Design the shielding shell that guides and latches one SFP+ module on a network card. Each card has two, so 200,000 a year. The module is 13.55 x 8.55 mm. Its latch post, 2.65 wide, 2.6 long and 0.65 high, sits underneath, centred 3.9 mm behind the mouth. It must hold at 90 N and come free when the module's bail presses the latch down; the bracket stops the latch 0.95 mm below the shell. The shell leans 1 degree, mouth up, about a soldered receptacle centred 42.5 mm behind the mouth, where its underside is 0.25 mm above the board. The plated holes follow the INF-8074 host pattern, 1.05 and 0.95 mm, with the rear row 48.7 mm behind the mouth. A grounding spring wraps the outside from 8.9 to 10.1 mm and hooks in 3.4 mm either side of the floor's middle. The receptacle's joints are inspected before the shell goes on.

The shell must be a spring as well as a shield, so I use spring-hard phosphor bronze, 0.25 mm thick, stamped as one blank, folded and nickel plated. Inside it is 14 x 8.95 mm, which gives the module 0.45 and 0.40 mm of play.

The latch is a tab in the floor, 5.1 mm wide and 11.4 mm from root to lip. It rises 2.6 degrees, so it always presses on the module. Pushing it down 1.2 mm takes about 1.7 N. At 90 N the strips beside its 3 mm window carry 171 MPa, plus bending that needs a test.

Since the receptacle is already soldered, 17 legs with eyes press into the holes, each 0.15 mm wider than its hole. Their heels follow the 1 degree slope. Two plain pins locate the floor's end, and the hole under the latch stays empty. Four dovetails lock the seam. Twelve 2 mm holes vent the roof, and notches beside the tab take the spring's hooks.

CAD program (CadQuery, mm):

```python
"""Cage."""

from math import copysign, cos, radians, sin, tan
import cadquery as cq

TILT = 1
MOUTH_W, MOUTH_H, CAGE_L = 14, 8.95, 48.8
CAGE_T, STANDOFF = 0.25, 0.25
CAGE_R = 0.5  # the tightest bend that the strip bears
GRAIN_R = 0.75  # for the rear wall, pins and latch tab, whose bends run along the strip's grain
CAGE_W, CAGE_H, CORNER = MOUTH_W + 2 * CAGE_T, MOUTH_H + 2 * CAGE_T, CAGE_R + CAGE_T
CAGE_MID, CAGE_TOP, FLOOR_MID = STANDOFF + CAGE_H / 2, STANDOFF + CAGE_H, STANDOFF + CAGE_T / 2
REAR_X, SIDE_Y = CAGE_L - CAGE_T / 2, (MOUTH_W + CAGE_T) / 2
SOCKET_X, SLOPE = REAR_X - 6.2, tan(radians(TILT))
SEAM_Z, SEAM_GAP, SLIT = 1.5, 0.02, 0.3  # dovetails lock the seam, low on the far wall, and are coined tight
DOVETAIL_XS, DOVETAIL_NECK, DOVETAIL_W, DOVETAIL_H, DOVETAIL_R = (3, 7.5, 16.5, 26.5), 1.8, 2.8, 1.4, 0.2
TUBE_L, REAR_TOP = CAGE_L - GRAIN_R - CAGE_T, CAGE_TOP - GRAIN_R - CAGE_T
WALL_L, WALL_TOP = CAGE_L - CAGE_T - SEAM_GAP, REAR_TOP - SLIT  # the rear wall covers the walls' ends
FLOOR_L, FOLD_L = 30, 15  # the floor ends at its pins, and its fold from the near wall before the first leg
VENT_D, VENT_X, VENT_PITCH, VENT_ROW = 2, 12.6, 8.9, 4
VENTS = [(VENT_X + VENT_PITCH * (k + abs(row) / 2), row * VENT_ROW) for k in range(4) for row in (-1, 0, 1)]
LATCH_W, LATCH_L, LATCH_GAP = 5.1, 13, 0.6
ROOT_X = 12.5
LATCH_RISE = 2.6
LIP_X, LIP_L, LIP_ANGLE = 1.1, 1.35, 45  # the lip reaches lower than the module's latch post
CATCH_X, CATCH_W, CATCH_L, CATCH_R = 2.3, 3, 3.2, 0.3  # window for the SFP latch post, 2.65 x 2.6 x 0.65
LEG_HOLE, GROUND_HOLE = 1.05, 0.95
SIDE_LEGS = sorted([(REAR_X - 2.1 - 5 * k, 1 if k % 2 else -1, LEG_HOLE) for k in range(8)]
                   + [(REAR_X - ahead, side, GROUND_HOLE) for ahead in (4.6, 9.6, 14.3) for side in (-1, 1)])
REAR_LEGS = (-4.8, 0, 4.8)
PIN_X, PIN_YS, PIN_W, PIN_TIP_Z, PIN_POINT = REAR_X - 17.1, (-3.95, 1.45), 0.8, -1.4, 0.2
LEG = [(-0.05, 0), (0.075, 0.6), (0.075, 1), (-0.1, 1.9), (-0.35, 2.35)]
HEEL_W, BEAM_W, EYE_L, EYE_DEPTH = 1.6, 0.3, 2.1, 0.8
LEG_ROOM_W, LEG_ROOM_Y, FLOOR_EDGE = HEEL_W + 2 * SLIT, 3.3, 6.2  # what the legs leave open in the floor
BAND_X = 8.9
BAND_L = 1.2
COLLAR_GAP = 7.4
HOOK_ROOM = BAND_L + 0.1


def rounded(corners):
    """A face from corners (x, y) or (x, y, radius)."""
    face = cq.Sketch().polygon([c[:2] for c in [*corners, corners[0]]])
    for c in corners:
        if len(c) > 2:
            face = face.vertices(cq.selectors.NearestToPointSelector((*c[:2], 0))).fillet(c[2]).reset()
    return face


def bent(points, thickness, radius):
    """The section of a strip along its middle line, bent to an inside radius."""
    points = [cq.Vector(*p) for p in points]
    runs = [(b - a).normalized() for a, b in zip(points, points[1:])]
    normals = [cq.Vector(-run.y, run.x) for run in runs]
    outline = []
    for offset in (-thickness / 2, thickness / 2):
        first, last = points[0] + normals[0] * offset, points[-1] + normals[-1] * offset
        side = [(first.x, first.y)]
        for p, m, n in zip(points[1:-1], normals, normals[1:]):
            corner = p + (m + n) * (offset / (1 + m.dot(n)))
            turn = copysign(1, m.cross(n).z)
            side.append((corner.x, corner.y, radius + thickness / 2 - turn * offset))
        side.append((last.x, last.y))
        outline += side if offset < 0 else side[::-1]
    return rounded(outline)


def across(face, y, width):
    """A face (x, z) extruded to a width centred on y."""
    return cq.Workplane("XZ", origin=(0, y + width / 2, 0)).placeSketch(face).extrude(width)


def seat(x):
    """The height of the board's top under the tilted cage."""
    return (x - SOCKET_X) * SLOPE


def leg_outline(x, hole, top):
    """A press-fit leg as (across, z): from the wall's edge at top to its heel on the board, and down through the hole."""
    half = [(HEEL_W / 2, top), (HEEL_W / 2, seat(x)), *[(hole / 2 + out, seat(x) - deep) for out, deep in LEG]]
    return [(-u, z) for u, z in half] + half[::-1]


def add_leg(wall, plane, x, hole, top):
    """The wall with a leg at the plane's origin, and the eye between the leg's beams."""
    leg = plane.polyline(leg_outline(x, hole, top)).close().extrude(CAGE_T)
    eye = plane.center(0, seat(x) - EYE_DEPTH).slot2D(EYE_L, hole - 2 * BEAM_W, 90).extrude(CAGE_T)
    return wall.union(leg).cut(eye)


def legs_beside_floor(side):
    return [x for x, s, _ in SIDE_LEGS if s == side and x < FLOOR_L]


def dovetail(x, gap):
    """A socket in the far wall, or with the seam's gap its tail on the floor's upturned edge, as (x, z, radius)."""
    neck, head, z = DOVETAIL_NECK / 2 - gap, DOVETAIL_W / 2 - gap, SEAM_Z - gap
    return [(x + u, z + h, DOVETAIL_R) for u, h in ((-neck, 0), (-head, DOVETAIL_H), (head, DOVETAIL_H), (neck, 0))]


def below_seam(gap):
    tails = [corner for x in DOVETAIL_XS for corner in dovetail(x, gap)]
    return rounded([(0, 0), (FLOOR_L, 0), (FLOOR_L, SEAM_Z - gap), *tails[::-1], (0, SEAM_Z - gap)])


foot = STANDOFF + CORNER

# floor, walls and roof
mouth = (cq.Workplane("YZ", origin=(0, 0, CAGE_MID))
         .rect(MOUTH_W, MOUTH_H).extrude(TUBE_L).edges("|X").fillet(CAGE_R))
cage = (cq.Workplane("YZ", origin=(0, 0, CAGE_MID))
        .rect(CAGE_W, CAGE_H).extrude(TUBE_L).edges("|X").fillet(CORNER)
        .cut(mouth))

# the dovetailed seam
seam = across(below_seam(0), SIDE_Y, 2 * CAGE_T).cut(across(below_seam(SEAM_GAP), SIDE_Y, 2 * CAGE_T))
cage = cage.cut(seam)

# openings in the floor: near legs, latch and the collar's hooks
openings = (
    cq.Workplane("XY")
    .moveTo(FOLD_L, -CAGE_W).rect(CAGE_L, CAGE_W - FLOOR_EDGE, centered=False).extrude(foot)
    .pushPoints([(x, -LEG_ROOM_Y - CAGE_W / 2) for x in legs_beside_floor(-1)])
    .rect(LEG_ROOM_W, CAGE_W).extrude(foot)
    .moveTo(FLOOR_L + CAGE_L / 2, 0).rect(CAGE_L, CAGE_W).extrude(foot)
    .pushPoints([(0, s * (LATCH_W + LATCH_GAP) / 2) for s in (-1, 1)])
    .slot2D(2 * LATCH_L, LATCH_GAP).extrude(foot)
    .moveTo(0, 0).rect(2 * (ROOT_X + 0.1), LATCH_W + LATCH_GAP).extrude(foot)
    .moveTo(BAND_X + BAND_L / 2, 0).rect(HOOK_ROOM, COLLAR_GAP).extrude(foot)
)
cage = cage.cut(openings)

# the far legs and skirt reach through the floor's upturned edge
far_openings = (
    cq.Workplane("XY")
    .pushPoints([(x, FLOOR_EDGE + CORNER) for x in legs_beside_floor(1)])
    .rect(LEG_ROOM_W, CORNER * 2).extrude(SEAM_Z)
    .moveTo(FLOOR_L, FLOOR_EDGE).rect(CAGE_L, CORNER * 2, centered=False).extrude(SEAM_Z)
)
cage = cage.cut(far_openings)

for y in PIN_YS:  # pins that locate the floor's end
    pin = across(bent([(FLOOR_L, FLOOR_MID), (PIN_X, FLOOR_MID), (PIN_X, PIN_TIP_Z)], CAGE_T, GRAIN_R), y, PIN_W)
    cage = cage.union(pin.faces("<Z").edges("|X").chamfer(PIN_POINT))

# the latch tab with its lead-in
knee = (LIP_X, FLOOR_MID + (ROOT_X - LIP_X) * tan(radians(LATCH_RISE)))
lip_slope = radians(LIP_ANGLE - LATCH_RISE)
tip = (knee[0] - LIP_L * cos(lip_slope), knee[1] - LIP_L * sin(lip_slope))
latch = across(bent([tip, knee, (ROOT_X, FLOOR_MID), (ROOT_X + 0.1, FLOOR_MID)], CAGE_T, GRAIN_R), 0, LATCH_W)
catch = (cq.Workplane("XY").box(CATCH_L, CATCH_W, CAGE_MID, centered=(False, True, False))
         .edges("|Z").fillet(CATCH_R).translate((CATCH_X, 0, 0)))
cage = cage.union(latch).cut(catch)

# rear wall
rear = bent([(TUBE_L - 1, CAGE_TOP - CAGE_T / 2), (REAR_X, CAGE_TOP - CAGE_T / 2), (REAR_X, foot)], CAGE_T, GRAIN_R)
cage = cage.union(across(rear, 0, CAGE_W - 2 * CORNER))

for side, start, top in ((-1, FOLD_L + SLIT, foot), (1, FLOOR_L + SLIT, SEAM_Z)):  # skirts and legs
    outer_y = side * SIDE_Y + CAGE_T / 2
    skirt = (cq.Workplane("XZ", origin=(0, outer_y, 0))
             .polyline([(start, STANDOFF), (WALL_L, STANDOFF), (WALL_L, WALL_TOP),
                        (TUBE_L, WALL_TOP), (TUBE_L, top), (start, top)])
             .close().extrude(CAGE_T))
    for x, hole in [(x, hole) for x, s, hole in SIDE_LEGS if s == side]:
        skirt = add_leg(skirt, cq.Workplane("XZ", origin=(x, outer_y, 0)), x, hole, top)
    cage = cage.union(skirt)

# the rear wall's full width and its legs
rear_wall = (cq.Workplane("YZ", origin=(REAR_X - CAGE_T / 2, 0, 0))
             .center(0, (STANDOFF + WALL_TOP) / 2).rect(CAGE_W, WALL_TOP - STANDOFF).extrude(CAGE_T))
for y in REAR_LEGS:
    rear_wall = add_leg(rear_wall, cq.Workplane("YZ", origin=(REAR_X - CAGE_T / 2, y, 0)), REAR_X, GROUND_HOLE, foot)
cage = cage.union(rear_wall)

vents = (cq.Workplane("XY", origin=(0, 0, CAGE_TOP - 2 * CAGE_T))
         .pushPoints(VENTS).circle(VENT_D / 2).extrude(4 * CAGE_T))
cage = cage.cut(vents)

result = cage
```
